Inside a robot joint, the motor's first planetary stage needs its fixed internal gear, 2,000 a year. Heights run forward from the ledge in the motor housing on which it stands.

- Ledge: 36 mm bore, in a 40 mm seat that is 2.3 mm deep.
- At 5.1 mm the next stage's ring stands on it, 40 mm across, and passes 6 kN of clamping through to the ledge.
- Keyways in the front housing's skirt: 4 mm wide at 0°, 120° and 240°, 44 mm across, open from 2.6 to 5.1. Between them the skirt's bore is 41.6 mm.
- Three planets: 24 teeth, module 0.6, 20°, shift -0.3, 15 mm over tips, centres 10.8 mm off the axis, faces from 0.25 to 4.05. The ratio asks for 60 ring teeth.
- Peak reaction 3 N m, both ways, in grease.
- Each mesh may have 0.03 mm of play, shared by its two gears.
- There is no nitriding furnace.

At 3 N m each planet pushes with only 3 / (3 x 0.018) = 56 N, so strength does not size this ring. The 5.1 mm between ledge and next ring does, and the clamping needs flat, square ends.

I turn it from 42CrMo4 bought at 30 HRC, broach 60 teeth through a 35 mm bore and leave them at that hardness, which does without nitriding. Across the 3.8 mm planet face the flanks carry 15.6 N/mm on a relative radius of 4.1 mm, so the pressure at the pitch point is 0.418 x √(15.6 x 206,000 / 4.1) = 370 MPa, and steel of 30 HRC bears about 700. Induction hardening would heat the thin rim through and warp the finished teeth, seat and ends. Tooth gaps are 0.015 mm wide of nominal, this gear's share of the play. The roots are rounded 0.2 mm.

The outside is 39.97 mm, a slide fit in the seat, with an unbroken rim of 1.5 mm behind the roots. Three lugs, 3.95 mm wide and 2.5 mm long, are milled from a 43.8 mm collar at the front end. They stop the ring turning before any clamping is applied. Their feet have a 1 mm radius, and the rim between them is cut to 39.8 mm.

The model, in CadQuery:

```python
"""First ring gear, drawn front end down: z = 0 is its front end, 5.1 mm from the ledge, and z runs back to the ledge."""

import math
import cadquery as cq

BODY_D = 55
COVER_H, BASE_T, MOTOR_H, GEAR_H, FLANGE_PROUD = 10, 1.5, 27, 17, 1
LEAD_IN, BREAK = 0.3, 0.2  # chamfers of seats and of other edges
SLIP = 0.03
FLANGE_T = 5
MODULE, PRESSURE_ANGLE, SHIFT, BACKLASH = 0.6, 20, 0.3, 0.015  # the backlash comes off each gear of a mesh
SUN_TEETH = 12
PLANET_TEETH = 24
RING_TEETH = 60
ORBIT_PCD = MODULE * (SUN_TEETH + PLANET_TEETH)
ADDENDUM = 0.8  # of the planets, in modules: stub teeth
PLANET_D = MODULE * (PLANET_TEETH + 2 * ADDENDUM - 2 * SHIFT)
RING_ROOT_D = ORBIT_PCD + PLANET_D + 0.5 * MODULE
RING_BORE, RING_D, ROOT_R = 35, 40, 0.2  # tips shortened to clear the planets' roots
RING_SEAT = RING_D - SLIP
LUGS, LUG_D, LUG_H, KEYWAY_W = 3, 43.8, 2.5, 4  # each ring gear's own keys, which slide in the gear housing's skirt
LUG_W, LUG_FOOT_D, LUG_R = KEYWAY_W - 0.05, RING_D - 0.2, 1
SECOND_RING_W = 8.2
MAIN_W = 4
SPACER_T = 0.5
MAIN_SUNK = 0.1  # bearings in the next stage's ring lie this far inside its ends, clear of the clamping
Z_BASE = COVER_H
Z_MOTOR = Z_BASE + BASE_T
Z_GEAR = Z_MOTOR + MOTOR_H
Z_FRONT = Z_GEAR + GEAR_H
Z_TOP = Z_FRONT + FLANGE_PROUD
Z_FLANGE = Z_TOP - FLANGE_T
Z_FRONT_BEARING = Z_FLANGE - MAIN_W
Z_SPACER = Z_FRONT_BEARING - SPACER_T
Z_REAR_BEARING = Z_SPACER - SECOND_RING_W - MAIN_W
Z_SECOND_RING = Z_REAR_BEARING - MAIN_SUNK
Z_FIRST_RING = 29.6
FIRST_RING_L = Z_SECOND_RING - Z_FIRST_RING
FIRST_RING_IN = [(RING_BORE, 0, LEAD_IN), (RING_BORE, FIRST_RING_L, BREAK)]


def ring_outside(length):
    """A ring gear's seat, behind the collar that its lugs are milled from."""
    return [(LUG_D, 0, BREAK), (LUG_D, LUG_H, BREAK), (RING_SEAT, LUG_H), (RING_SEAT, length, LEAD_IN)]


def polar(radius, angle):
    return radius * math.cos(math.radians(angle)), radius * math.sin(math.radians(angle))


def half_section(outside, inside):
    """The sketch that a turned piece is revolved from."""
    corners = outside + inside[::-1]
    points = [(d / 2, z) for d, z, *_ in corners]
    section = cq.Sketch().polygon(points + points[:1])
    for d, z, *edge in corners:
        if edge:
            section.reset().vertices(cq.NearestToPointSelector((d / 2, z, 0))).chamfer(edge[0])
    return section.reset()


def flank(teeth, shift, thinner, root_d, tip_d, steps=5):
    """An involute flank from root to tip, as radius and angle from the tooth's middle."""
    alpha = math.radians(PRESSURE_ANGLE)
    base = MODULE * teeth / 2 * math.cos(alpha)
    half = (math.pi / 2 + 2 * shift * math.tan(alpha) - thinner / MODULE) / teeth + math.tan(alpha) - alpha
    first, last = (math.sqrt(max(d / 2 / base, 1) ** 2 - 1) for d in (root_d, tip_d))
    rolls = [first + (last - first) * k / steps for k in range(steps + 1)]
    return [(base * math.hypot(1, t), math.degrees(half - t + math.atan(t))) for t in rolls]


def toothed(teeth, shift, thinner, root_d, tip_d, tip_r):
    """The outlines of the gaps between inner teeth, the first on +x, whose roots tip_r rounds."""
    side = flank(teeth, shift, thinner, root_d, tip_d)
    lean = math.radians(PRESSURE_ANGLE + side[-1][1])
    land = side[-1][1] - math.degrees(tip_r * (1 - math.sin(lean)) / math.cos(lean) / (tip_d / 2))
    side = flank(teeth, shift, thinner, root_d, tip_d - 2 * tip_r * (1 - math.sin(lean)))
    edges = []
    for way in (-1, 1):
        face = cq.Edge.makeSpline([cq.Vector(*polar(r, way * t)) for r, t in side])
        end = cq.Vector(*polar(tip_d / 2, way * land))
        edges += [face, cq.Edge.makeTangentArc(face.endPoint(), face.tangentAt(1), end)]
    edges.append(cq.Edge.makeThreePointArc(*[cq.Vector(*polar(tip_d / 2, t)) for t in (-land, 0, land)]))
    radius, foot = side[0]
    edges.append(cq.Edge.makeLine(cq.Vector(*polar(radius, foot)), cq.Vector(*polar(radius, -foot))))
    gap = cq.Wire.assembleEdges(edges)
    return cq.Workplane("XY").polarArray(0, 0, 360, teeth).eachpoint(lambda loc: gap.moved(loc), True)


RING_FORM = (RING_TEETH, -SHIFT, -BACKLASH, RING_BORE - 0.1, RING_ROOT_D)
length = FIRST_RING_L
inside = FIRST_RING_IN

lugs = (
    cq.Workplane("XY")
    .circle(LUG_FOOT_D / 2)
    .extrude(LUG_H)
    .union(
        cq.Workplane("XY")
        .polarArray(RING_D / 2, 0, 360, LUGS)
        .rect(LUG_D - RING_BORE, LUG_W)
        .extrude(LUG_H)
    )
    .edges("|Z")
    .filter(lambda e: math.hypot(e.Center().x, e.Center().y) < RING_D / 2)
    .fillet(LUG_R)
)
ring = (
    cq.Workplane("XZ")
    .placeSketch(half_section(ring_outside(length), inside))
    .revolve(360, (0, 0, 0), (0, 1, 0))
    .cut(cq.Workplane("XY").circle(BODY_D / 2).extrude(LUG_H).cut(lugs))
    .cut(toothed(*RING_FORM, tip_r=ROOT_R).extrude(length))
)

result = ring
```
